- The plate inside a robot's head that everything else there is fixed to. It must also carry away the 8 W of a computer that has no fan.
- Datum: the head's centre; x sideways, y up.
- Room inside the head shell: 334 x 227 mm, corners about 24 mm.
- Bezel in front: screws of 2.9 mm at x ±140, y ±103.
- Display in front: 322 x 188 mm, 6 W, its back 6.5 mm from the plate. Its lead runs to the rear at x -110, y 52.
- Shell behind: M4 screws from the rear at x ±63, y -24 and -72.
- Neck mount behind: M5 screws from the rear at x ±30, y -42 and -60. Its tongue is 88 mm wide and ends at y -32.
- Computer behind: 130 x 80 mm, on M3 standoffs at x ±60, y 7 and 77; its heat block, 60 x 50 mm, lies flat at x 0, y 42.
- Two speakers behind: 44 x 28 mm, glued on at x ±110, y -82.
- A face camera's lead needs a gap about 30 x 12 mm near x -60, y 100. Its body stays ahead of the plate.
- Load: a 3 kg head, and a push of 50 N at its top edge.
- 1,500 a year.

Heat and stiffness both ask for one broad plate of a good conductor. It is 3 mm 6061-T6, laser-cut to 333.4 x 226.4 mm, which nearly fills the head, and anodised black so that it radiates well.

Two windows of 56 x 110 mm lighten it at x ±110, and the one at -110 passes the display's lead. They leave a web 164 mm wide behind the heat block. About 0.06 m² remains on each face, but the warm display shuts in most of the front one, and the computer, the speakers and the mount's tongue cover part of the rear one. Only the 0.046 m² left free at the rear is counted. At 8 W/m²K that sheds 8 W with a rise of some 22 K over the air in the head, which is still to be measured.

The push at the top acts 148 mm above the mount's tongue: 7.4 N m. If only the 88 mm of plate over the tongue worked, its 132 mm³ would see 56 MPa, far below yield.

The plate is too thin for good M4 and M5 threads, so it is drilled for self-clinching nuts and standoffs. The bezel's screws pass through 3.4 mm holes, and a 30 x 12 mm slot passes the camera's lead.

CAD program (build123d, mm):

```python
"""Head frame."""

from functools import cache
from build123d import *

BOARD_EDGE = 5
HEAD_W = 340
HEAD_H = 233
HEAD_R = 27
HEAD_WALL = 2.5
FACE_CAMERA = (-69, 102)
FRAME_T = 3
BEZEL_SCREWS, SHELL_SCREWS, MOUNT_SCREWS = [(140, -103), (140, 103)], [(63, -24), (63, -72)], [(30, -60), (30, -42)]
COMPUTER = (130, 80)
COMPUTER_Y = 42
CLEAR = {3: 3.4, 4: 4.5, 5: 5.5, 6: 6.6, 8: 9}  # ISO 273 clearance holes
CLINCH = {4: (5.4, 7.9), 5: (6.4, 8.7)}  # self-clinching nuts: hole, body
STANDOFF_D = 4.2
SIDES = (-1, 1)


def both(spots):
    """Each spot and its mirror image across x = 0."""
    return [(side * x, *rest) for x, *rest in spots for side in SIDES]


def rod(d, start, end):
    return Solid.make_cylinder(d / 2, end - start, Plane.XY.offset(start))


def drilled(spots, d, low=-1, high=20):
    """Holes along z through the piece that is being built."""
    with Locations(*spots):
        add(rod(d, low, high), mode=Mode.SUBTRACT)


def board_holes(size, y=0):
    return both([(size[0] / 2 - BOARD_EDGE, y + end * (size[1] / 2 - BOARD_EDGE)) for end in SIDES])


@cache
def make_head_frame():
    """Its rear face is z = 0."""
    with BuildPart() as frame:
        with BuildSketch():
            RectangleRounded(HEAD_W - 2 * HEAD_WALL - 1.6, HEAD_H - 2 * HEAD_WALL - 1.6, HEAD_R - HEAD_WALL)
            with Locations((-110, 30), (110, 30)):
                RectangleRounded(56, 110, 12, mode=Mode.SUBTRACT)
            with Locations((FACE_CAMERA[0] + 9, FACE_CAMERA[1] - 2)):
                SlotOverall(30, 12, mode=Mode.SUBTRACT)
        extrude(amount=FRAME_T)
        drilled(both(BEZEL_SCREWS), CLEAR[3])
        drilled(both(SHELL_SCREWS), CLINCH[4][0])
        drilled(both(MOUNT_SCREWS), CLINCH[5][0])
        drilled(board_holes(COMPUTER, COMPUTER_Y), STANDOFF_D)
    return frame.part


result = make_head_frame()
```
